The front wheel of a rubber track sits on an axle that slides fore and aft by 55 mm to tension the belt. This part ties the axle's inner end to the chassis plate, so that the sideways push of a turn goes into that plate. The plate is 5 mm thick, with a slot 20.3 mm wide. From the outer face of the fork that holds the axle, taken as zero, the plate lies between 0.5 and 5.5 mm. An M10 bolt runs through part and fork into the axle. Expect 1 kN along the axle either way and 0.7 kN across it, in muddy water. On the chassis side, a cross member comes within 36 mm of the axle's centre. Yearly need: 80.

The part must slide along the slot yet hold the plate from behind, which makes it a flanged bush. Its 20 mm body has 0.3 mm of play in the slot and is 5.8 mm long. When the bolt clamps it to the fork, the flange stands 0.3 mm off the plate, so the axle can still be moved for tensioning.

The flange is 38 mm across and 5 mm thick. It overlaps the slot by almost 9 mm on each side and stays well clear of the cross member. Across the axle, 700 N on 20 x 5 mm is 7 MPa. The bore is 11 mm for the M10 bolt. It is turned from 316 bar, which stands the muddy water bare, and its edges are chamfered so that it enters the slot easily.

The model, in CadQuery:

```python
"""Guide bush. Slides in the chassis side's slot; its flange ties the idler's axle to that plate, so that a turn doesn't bend the track frame's nose."""

import cadquery as cq

CLEAR = {3: 3.4, 4: 4.5, 5: 5.5, 6: 6.6, 8: 9, 10: 11, 12: 13.5, 16: 17.5}
LEAD_IN = 0.5

FRAME_T = 5
GUIDE_D, GUIDE_FLANGE, GUIDE_PLAY = 20, (38, 5), 0.3
FORK_PLAY = 0.5

(flange, thickness), length, bore = GUIDE_FLANGE, FORK_PLAY + FRAME_T + GUIDE_PLAY, CLEAR[10]

head = (
    cq.Workplane("XY", origin=(0, 0, length))
    .circle(flange / 2)
    .extrude(thickness)
    .edges("%CIRCLE")
    .chamfer(LEAD_IN)
)

result = (
    cq.Workplane("XY")
    .circle(GUIDE_D / 2)
    .extrude(length)
    .faces("<Z")
    .edges()
    .chamfer(LEAD_IN)
    .union(head)
    .faces(">Z")
    .workplane(origin=(0, 0, 0))
    .hole(bore)
)
```
